Under a mining circuit board, a stiffener takes the clamp force of a water block that is pressed onto four chips.

Datum: centre of the part, x along the row of chips.

- Sixteen knurled press-in M3 standoffs, for 4.2 mm holes, at x = ±11.5, ±76.5, ±99.5 and ±164.5, y = ±30.
- Two knurled pilot pins, for the same hole size, at x = ±88, y = -30.
- Standoffs reach 8 mm up from the part's underside, through 0.5 mm of film and a 3 mm board, and must end 2 to 3 mm above the board.
- Each standoff pulls up with 25 N; each chip, at x = ±44 and ±132, y = 0, pushes down with 100 N.
- Bow under a chip: 0.1 mm at most.
- Room: 400 x 100 mm.
- Warm indoor air.
- 3,000 a year.

The standoffs allow a thickness of 1.5 to 2.5 mm, and the bow settles it. Take a 60 mm wide strip over the 65 mm between standoffs, with 100 N in the middle. In steel it sags 0.07 mm at 2 mm thick and 0.16 mm at 1.5 mm, so it is 2 mm. Aluminium of that thickness would sag three times as far.

The material is galvanised DX51D, soft enough for the knurls to bite and protected on its faces; the laser-cut edges stay bare, which indoor air allows. Laser cutting suits a flat part with eighteen equal holes, and 4.2 mm is well over the sheet's thickness.

The outline is 344 x 74 mm. That leaves 7 mm from the hole centres to the long edges and 7.5 mm to the ends, so pressing doesn't bulge the rim. The corners have a 4 mm radius.

The model, in CadQuery:

```python
"""Backplate."""

import cadquery as cq

CHIPS = 4
CHIP_PITCH = 88
SCREW_DX, SCREW_DY = 65, 60
BACK_L = 344
BACK_W = 74
BACK_T = 2
BACK_R = 4
POST_HOLE = 4.2


def spread(count, pitch):
    return [(i - (count - 1) / 2) * pitch for i in range(count)]


CHIP_XS = spread(CHIPS, CHIP_PITCH)
SCREWS = [(x + dx, y) for x in CHIP_XS for dx in spread(2, SCREW_DX) for y in spread(2, SCREW_DY)]
PILOTS = [(x, -SCREW_DY / 2) for x in (-CHIP_PITCH, CHIP_PITCH)]

result = (
    cq.Workplane("XY")
    .box(BACK_L, BACK_W, BACK_T, centered=(True, True, False))
    .edges("|Z")
    .fillet(BACK_R)
    .faces(">Z")
    .workplane(origin=(0, 0, 0))
    .pushPoints(SCREWS + PILOTS)
    .hole(POST_HOLE)
)
```
